A changeover switch has two rows of poles, one behind the other. One cover closes the right-hand end of both. Datum: the front rotor's axis and the last poles' outer face, z = 0; x points rearward, y up.

- Pole ends: together x = −44 to 132, y = ±60. Their front edge steps back by 2 mm from y = ±32 to ±42, and by 7 mm beyond ±44, with slants between.
- Rotors at x = 0 and 88: each ends in a spline that turns, 31 mm across, up to z = 6.5, with 0.35 mm of float either way. A live pin lies open to view down its bore.
- Collars round both rotors: 41 mm across, up to z = 1.4.
- Eight M5 tie rods in 5.6 mm sleeves, at x = −29, 29, 59 and 117, y = ±50. Their nuts, on 10 mm washers, clamp the rows through the cover.
- A mounting foot bears on the cover at z = 10, under the two rearmost nuts.
- A 30 kA fault pushes the end pole outward with 490 N, shared by four rods.
- The rows belong to different sources: 400 V, 8 kV impulse.
- 500 a year.

Live pins can be seen down the rotors' bores, so the end needs a closed insulating wall that also passes the clamping force. BMC insulates and, as a thermoset, creeps little under the nuts. It is pressed in one piece for both rows.

The foot sets the thickness at 10 mm. A floor of 3 mm leaves a room 7 mm deep, and the splines reach 6.5. With the rotor's float that leaves at least 0.15 mm.

Force goes straight through eight bosses, 11.5 mm across, which stand the full height under the washers and are joined to the outer wall. Each takes 490 / 4 = 123 N in a fault, on 79 − 29 = 50 mm² under its washer, or 2.5 MPa on top of the clamping. Holes of 6.2 mm let the rods' sleeves run on through the cover.

A 3 mm rib at x = 44 parts the two sources. The walls are drafted by 1°, and their roots inside have a radius of 1.5 mm.

The model, in FreeCAD:

```python
"""End cover. Closes both decks on the right, about the front rotor's axis."""

import math

import FreeCAD as App
import Part
from FreeCAD import Vector

DRAFT = 1  # of walls, bosses and rib; half of it in the rods' holes
POLE_H = 120
DECK = 88
POLE_WALL = 3
END_W = 10
POLE_ROOT_R, POLE_CORNER_R = POLE_WALL / 2, 2  # inside, along the floor and upright
TIE_X, TIE_Y = 29, 50
TIE_RODS = [(x, y) for x in (-TIE_X, TIE_X) for y in (-TIE_Y, TIE_Y)]
TIE_BOSS = 11.5
TIE_HOLE = 6.2


def mirrored(half):
    """The upper half of an outline, continued by its lower half."""
    return half + [(x, -y, r) for x, y, r in reversed(half)]


def corner_arcs(points):
    """Arcs (centre x, centre y, radius) in corners (x, y, radius); the radius is negative in hollow corners."""
    arcs = []
    for a, b, c in zip(points[-1:] + points[:-1], points, points[1:] + points[:1]):
        before = Vector(b[0] - a[0], b[1] - a[1], 0).normalize()
        after = Vector(c[0] - b[0], c[1] - b[1], 0).normalize()
        turn = before.cross(after).z
        centre = Vector(b[0], b[1], 0) + (after - before) * (b[2] / abs(turn))
        arcs.append((centre.x, centre.y, math.copysign(b[2], turn)))
    return arcs


def outline(arcs, z=0, inset=0):
    """A wire of arcs, counterclockwise, and the tangent lines between them."""
    def on_arc(arc, heading):
        x, y, r = arc
        return Vector(x + (r - inset) * math.sin(heading), y - (r - inset) * math.cos(heading), z)

    headings, starts, ends = [], [], []
    for a, b in zip(arcs, arcs[1:] + arcs[:1]):
        dx, dy, dr = b[0] - a[0], b[1] - a[1], b[2] - a[2]
        length = math.sqrt(max(dx**2 + dy**2 - dr**2, 0))
        heading = math.atan2(dy, dx) - math.atan2(dr, length)
        headings.append(heading)
        starts.append(on_arc(a, heading))
        ends.append(on_arc(b, heading) if length > 1e-4 else starts[-1])  # some arcs touch

    edges = []
    for i, arc in enumerate(arcs):
        turn = headings[i] - headings[i - 1]
        turn = turn % (2 * math.pi) if arc[2] > 0 else -(-turn % (2 * math.pi))
        middle = on_arc(arc, headings[i - 1] + turn / 2)
        edges.append(Part.Arc(ends[i - 1], middle, starts[i]).toShape())
        if starts[i].distanceToPoint(ends[i]) > 1e-4:
            edges.append(Part.LineSegment(starts[i], ends[i]).toShape())
    return Part.Wire(edges)


def drafted(arcs, height):
    """A solid on that outline, narrowing upward."""
    inset = height * math.tan(math.radians(DRAFT))
    return Part.makeLoft([outline(arcs), outline(arcs, height, inset)], True, True)


def pole_outline(inset=0):
    front, rear, top = inset - DECK / 2, DECK * 1.5 - inset, POLE_H / 2 - inset
    r = POLE_CORNER_R if inset else 1
    half = [(rear, top, 3), (front + 7, top, 3), (front + 7, 44 - inset, 1), (front + 2, 42 - inset, r), (front + 2, 32 - inset, 1), (front, 30 - inset, r)]
    return corner_arcs(mirrored(half))


def pole_rooms(deep):
    """Inside the end cover, round one rib and the tie rods' bosses, which are joined to the wall"""
    r = POLE_CORNER_R
    top = POLE_H / 2 - POLE_WALL - r
    reach = TIE_BOSS / 2 + r

    def round_boss(x):
        return [(x + reach, top, r), (x, TIE_Y, -TIE_BOSS / 2), (x - reach, top, r)]

    # the front bosses run into the wall beside them
    x = POLE_WALL - DECK / 2 + 7 + r
    nook = (x, TIE_Y - math.sqrt(reach**2 - (x + TIE_X) ** 2), r)
    front = [(DECK / 2 - POLE_WALL / 2 - r, top, r)] + round_boss(TIE_X) + round_boss(-TIE_X)[:2] + [nook] + pole_outline(POLE_WALL)[2:6]
    rear = [(DECK * 1.5 - POLE_WALL - r, top, r)] + round_boss(DECK + TIE_X) + round_boss(DECK - TIE_X) + [(DECK / 2 + POLE_WALL / 2 + r, top, r)]

    rooms = []
    for half in (front, rear):
        room = drafted(mirrored(half), deep)
        floor_edges = [e for e in room.Edges if e.CenterOfMass.z > deep - 0.001]
        rooms.append(room.makeFillet(POLE_ROOT_R, floor_edges))
    return rooms


rods = [(x + shift, y) for shift in (0, DECK) for x, y in TIE_RODS]
hole_end_r = TIE_HOLE / 2 - END_W * math.tan(math.radians(DRAFT / 2))

cover = drafted(pole_outline(), END_W)
for room in pole_rooms(END_W - POLE_WALL):  # the rib parts the decks
    cover = cover.cut(room)
for x, y in rods:
    cover = cover.cut(Part.makeCone(TIE_HOLE / 2, hole_end_r, END_W, Vector(x, y, 0)))

result = cover
Part.show(result)
```
